Where two links of a robot's wrist meet, a gap of up to 1 mm runs round the arm, and beside it lie twelve screw wells, 8.5 mm wide and centred 5.5 mm from the seam. Both must be covered against rain and dust, with something that a fitter can take off by hand. The link with the screws is 100 mm across and the other 102 mm, and they step down to 98 mm, for 10 mm on the screws' side of the gap and 2.5 mm on the other. At one seam the other link is a tube, 98 mm across all along. At most of these seams the second link turns, at up to 210° a second. The robot works outdoors all year; 160 are needed annually.

It has to seal, hide the screws and come off without tools, and a stretched rubber ring does all three. EPDM stands sun, rain and ozone. At 160 a year a mould isn't worth it, so the ring is simply cut from tube, 13 mm long.

Ten millimetres cover the wells with rubber on both sides of them. The rest bridges the gap and laps 2 mm over the next link. Where that link turns, this lip is greased and slides on it, while the wide part stays put on the screwed side. The grease must be silicone, as mineral grease swells EPDM.

The tube has a 96 mm bore and a 3 mm wall. On the 98 mm step it is stretched by 2 %, enough to sit tight yet little enough to keep the lip's drag low. Fitted, it stands about 2 mm proud of the screwed link and 1 mm or more of the other, which also gives fingers an edge to roll it off by. The lip wears, so it counts as a spare part. By hand the closed ring rolls aside onto the next link; a new one goes on while the links are apart and the cable through them is unplugged.

CAD program (FreeCAD, mm):

```python
"""Small band. Its lip ends at z = 0; the seam, midway in the gap, lies at z = 2.5, and the screws beyond it."""

import FreeCAD as App
import Part
from FreeCAD import Vector

BAND_T, BAND_LAP = 2, 3  # the band laps over the seam and seals it

od = 102
band = 10
band_bore = od - 2 * BAND_T - 2  # stretched on; drawn nearly as it is fitted


def pipe(diameter, wall, length):
    outer = Part.makeCylinder(diameter / 2, length)
    bore = Part.makeCylinder(diameter / 2 - wall, length)
    return outer.cut(bore)


result = pipe(od, (od - band_bore) / 2, band + BAND_LAP)
Part.show(result)
```
